One frame carries the works of a phone stand's turning body; heights are from the table, x runs right and y rearward from the pan axis. It holds a 24 mm bearing ring from 15.5 to 20.5, with a plate below it on three 2 mm screws (radius 15.2, at 30, 150 and 270 degrees); a 24 mm motor centred at y -8, its ears at height 25 and holes at x ±15.5; an upright cell 34 × 52 × 6 from y 11.7 and height 33.5, kept off the warm motor; an upright board 28 × 41 × 1, its back at y -14.2 and foot at 44.5; and a USB-C board at 27.2, screwed at x ±7.9, y 19.4, its mouth centred at 29.8. The shell, 25.7 inside radius, has a 14.6 mm rear keyway, a rear screw at 21.7, and 4 mm bosses at x -20.4, height 49.5, and x 20.4, height 83; 100,000 yearly, 0.1 N m tipping.

Nearly everything here can be loaded from above, so I choose a round deck with walls and posts standing on it, moulded in ABS and drawn straight up and down. Only the port's cut-out and the rear screw's hole need slides.

The deck is 1.6 mm thick with a rim that hangs below it. The bearing's seat has six crush ribs and an inner shoulder 21.8 mm wide, which rests on the outer ring alone. The ring stands 0.2 mm out below, so its plate really clamps it.

A wall with side flanges, 2 mm thick at its foot and 1.1 mm at its top, rises to 70 mm and carries the cell on its far side, 7.7 mm from the motor's can. Two slotted rails take the board, with crush ribs at its foot against rattle.

The shell's bosses are high up, so two hollow pillars let the screws go in deep from below. Each ends in a funnel that centres its boss as the shell comes down. The port's wall also fits the keyway and sets the shell's angle.

CAD program (CadQuery, mm):

```python
"""Chassis."""

import math
import cadquery as cq

DRAFT = 0.6
UP = (0, 0, 1)
DOWN = (0, 0, -1)
FRONT = (0, -1, 0)
SIDES = (-1, 1)
PILOT_D = 1.6
CLEAR_D = 2.3
BOSS_D = 4.2
SHORT_SCREW = 5
MOTOR_SCREW_L = 6.5
MOTOR_PILOT_D = 2.3
REAR_SCREW_L = 6.5
REAR_SCREW_Y = 27.45
REAR_SCREW_Z = 21.7
BEARING_D = 24
BEARING_W = 5
BEARING_Z = 15.5
SHOULDER_D = 21.8
RIB_ANGLES = range(30, 360, 60)
SEAT_PLAY, CRUSH, CRUSH_D, CRUSH_L = 0.05, 0.1, 1.2, 4  # the ring is pressed into six crush ribs
RING_PROUD = 0.2  # the ring stands out of its seat, so that the plate clamps it
BEARING_TOP = BEARING_Z + BEARING_W
PLATE_SCREW_R = 15.2
PLATE_ANGLES = (30, 150, 270)
MOTOR_Z = 25
CAN_OFFSET = 8
EAR_PITCH = 31
DECK_R, DECK_T, DECK_RIM_Z = 25.5, 1.6, 13.3
DECK_UNDER = BEARING_Z + RING_PROUD
DECK_TOP = DECK_UNDER + DECK_T
HOUSING_TOP, PLATE_BOSS_TOP = 22, 23
PILLAR_X = 20.4
PILLARS = [(-PILLAR_X, 49.5), (PILLAR_X, 83)]  # x, seat: where the shell's two bosses rest
PILLAR_BORE, PILLAR_WALL, PILLAR_CAP, PILLAR_DRAFT = 4.5, 1.2, 1.6, 1
SHELL_BOSS_D = 4
CUP_H = 1.2
RAIL_TOP, BOARD_CRUSH = 62, 0.03
CELL_WALL_Y, CELL_WALL_T, CELL_WALL_TOP, FLANGE_X, FLANGE_FRONT, LEDGE_BACK = 10, 2, 70, 11, 6, 13.4
PORT_WALL_Y = 24.5
PORT_WALL_W = 14.4
PORT_WALL_T = 1.3
PORT_WALL_TOP = 36
CELL_Z = 33.5
BOARD_W = 28
BOARD_T = 1
BOARD_Y = -14.2
BOARD_Z = 44.5
PORT_FAR = 23.7
PORT_Z = 27.2
PORT_SCREWS = [(-7.9, 19.4), (7.9, 19.4)]
USB_H = 3.2
USB_CUT_W, USB_CUT_H = 9.2, 3.5
USB_Z = PORT_Z + BOARD_T + USB_H / 2


def facing(at, way):
    return cq.Plane(origin=at, xDir=(1, 0, 0), normal=way)


def bar(at, way, width, height, length, corner=0, draft=DRAFT):
    """A bar that starts at `at` and narrows along `way`. Its width lies along x."""
    profile = cq.Sketch().rect(width, height)
    if corner:
        profile = profile.vertices().fillet(corner).reset()
    return cq.Workplane(facing(at, way)).placeSketch(profile).extrude(length, taper=draft)


def peg(at, way, d, length, draft=DRAFT):
    """A round bar that starts at `at` and narrows along `way`."""
    if draft:
        made = cq.Solid.makeCone(d / 2, d / 2 - lean(length, draft), length)
    else:
        made = cq.Solid.makeCylinder(d / 2, length)
    return cq.Workplane(obj=made.moved(cq.Location(facing(at, way))))


def lean(length, draft=DRAFT):
    return length * math.tan(math.radians(draft))


def polar(radius, angle):
    return radius * math.cos(math.radians(angle)), radius * math.sin(math.radians(angle))


def port_wall():
    """It carries the socket's cut-out, and is the key that clocks the shell.."""
    wall = bar((0, PORT_WALL_Y, DECK_TOP), UP, PORT_WALL_W, PORT_WALL_T, PORT_WALL_TOP - DECK_TOP, draft=0.5)
    return wall.faces(">Z").edges("|Y").chamfer(1.5)


def port_cut_out():
    return bar((0, 40, USB_Z), FRONT, USB_CUT_W, USB_CUT_H, 40 - PORT_FAR, 1.4, 0)


def rear_pilot():
    return peg((0, 40, REAR_SCREW_Z), FRONT, PILOT_D, 40 - REAR_SCREW_Y + REAR_SCREW_L + 0.6, 0)


rail_y, slot_h = BOARD_Y - BOARD_T / 2, RAIL_TOP - BOARD_Z
chassis = (
    peg((0, 0, DECK_TOP), DOWN, 2 * DECK_R, DECK_TOP - DECK_RIM_Z, 1)
    .cut(peg((0, 0, DECK_RIM_Z), UP, 2 * DECK_R - 2.6, DECK_UNDER - DECK_RIM_Z, 1))
    .union(peg((0, 0, DECK_TOP), UP, BEARING_D + 3.6, HOUSING_TOP - DECK_TOP))
)
for angle in PLATE_ANGLES:
    chassis = chassis.union(peg((*polar(PLATE_SCREW_R, angle), DECK_TOP), UP, 4.8, PLATE_BOSS_TOP - DECK_TOP))

# A flanged wall carries the cell on its far side from the motor
chassis = chassis.union(bar((0, CELL_WALL_Y, DECK_TOP), UP, 2 * FLANGE_X, CELL_WALL_T, CELL_WALL_TOP - DECK_TOP, draft=0.5))
for s in SIDES:
    chassis = (
        chassis
        .union(bar((s * FLANGE_X, (FLANGE_FRONT + CELL_WALL_Y + CELL_WALL_T / 2) / 2, DECK_TOP), UP, CELL_WALL_T, CELL_WALL_Y + CELL_WALL_T / 2 - FLANGE_FRONT, CELL_WALL_TOP - DECK_TOP, draft=0.5))
        .union(bar((s * FLANGE_X, (CELL_WALL_Y + LEDGE_BACK) / 2, DECK_TOP), UP, 1.4, LEDGE_BACK - CELL_WALL_Y, CELL_Z - DECK_TOP))
        # Motor post, tied to the bearing's housing
        .union(peg((s * EAR_PITCH / 2, -CAN_OFFSET, DECK_TOP), UP, 6, MOTOR_Z - DECK_TOP))
        .union(bar((s * 12.4, -6.9, DECK_TOP), UP, 3, 2.4, 2.8))
        # Rail with a slot for the main board, and a crush rib on each side of its foot
        .union(bar((s * (BOARD_W / 2 + 0.2), rail_y, DECK_TOP), UP, 3.6, 4.6, RAIL_TOP - DECK_TOP))
        .cut(bar((s * (BOARD_W / 2 - 2.65), rail_y, RAIL_TOP), DOWN, 6, BOARD_T + 0.14 + 2 * lean(slot_h), slot_h))
    )
    for t in SIDES:
        chassis = chassis.union(peg((s * (BOARD_W / 2 - 0.5), rail_y + t * ((BOARD_T + CRUSH_D) / 2 - BOARD_CRUSH), BOARD_Z), UP, CRUSH_D, CRUSH_L, 0))

for x, seat in PILLARS:
    high, deep = seat + CUP_H - DECK_TOP, seat - PILLAR_CAP - DECK_UNDER
    chassis = (
        chassis
        .union(peg((x, 0, DECK_TOP), UP, PILLAR_BORE + 2 * PILLAR_WALL + 2 * lean(high - CUP_H - PILLAR_CAP, PILLAR_DRAFT), high, PILLAR_DRAFT))
        .cut(peg((x, 0, DECK_UNDER), UP, PILLAR_BORE + 2 * lean(deep, PILLAR_DRAFT), deep, PILLAR_DRAFT))
        .cut(peg((x, 0, seat), DOWN, CLEAR_D, PILLAR_CAP, 0))
        .cut(peg((x, 0, seat), UP, SHELL_BOSS_D + 0.15, CUP_H, -25))  # a funnel for the shell's boss
    )

# Port wall, posts for the port board, and the boss for the rear screw
chassis = chassis.union(port_wall())
for x, y in PORT_SCREWS:
    chassis = chassis.union(peg((x, y, DECK_TOP), UP, BOSS_D + 2 * lean(PORT_Z - DECK_TOP), PORT_Z - DECK_TOP))
chassis = (
    chassis
    .union(bar((0, DECK_R - 3.2, DECK_TOP), UP, BOSS_D + 0.2, 6.6, REAR_SCREW_Z + BOSS_D / 2 - DECK_TOP, 1.2, 1.4))
    .cut(port_cut_out())
    .cut(rear_pilot())
)
for x, y in PORT_SCREWS:
    chassis = (
        chassis
        .cut(peg((x, y, PORT_Z), DOWN, PILOT_D, SHORT_SCREW))
        .cut(peg((x, y, DECK_UNDER), UP, 2.2, SHORT_SCREW))
    )

# The bearing's seat
chassis = (
    chassis
    .cut(peg((0, 0, BEARING_TOP), DOWN, BEARING_D + 2 * SEAT_PLAY, BEARING_W, -0.8))
    .cut(peg((0, 0, DECK_UNDER), UP, BEARING_D + 0.8, 0.4, 45))
)
for angle in RIB_ANGLES:
    chassis = chassis.union(peg((*polar(BEARING_D / 2 - CRUSH + CRUSH_D / 2, angle), BEARING_TOP), DOWN, CRUSH_D, CRUSH_L))
chassis = chassis.cut(peg((0, 0, BEARING_TOP), UP, SHOULDER_D, HOUSING_TOP - BEARING_TOP, 0))
for angle in PLATE_ANGLES:
    chassis = chassis.cut(peg((*polar(PLATE_SCREW_R, angle), BEARING_Z), UP, PILOT_D, SHORT_SCREW + 1))
for s in SIDES:
    chassis = chassis.cut(peg((s * EAR_PITCH / 2, -CAN_OFFSET, MOTOR_Z), DOWN, MOTOR_PILOT_D, MOTOR_SCREW_L + 1))

result = chassis
```
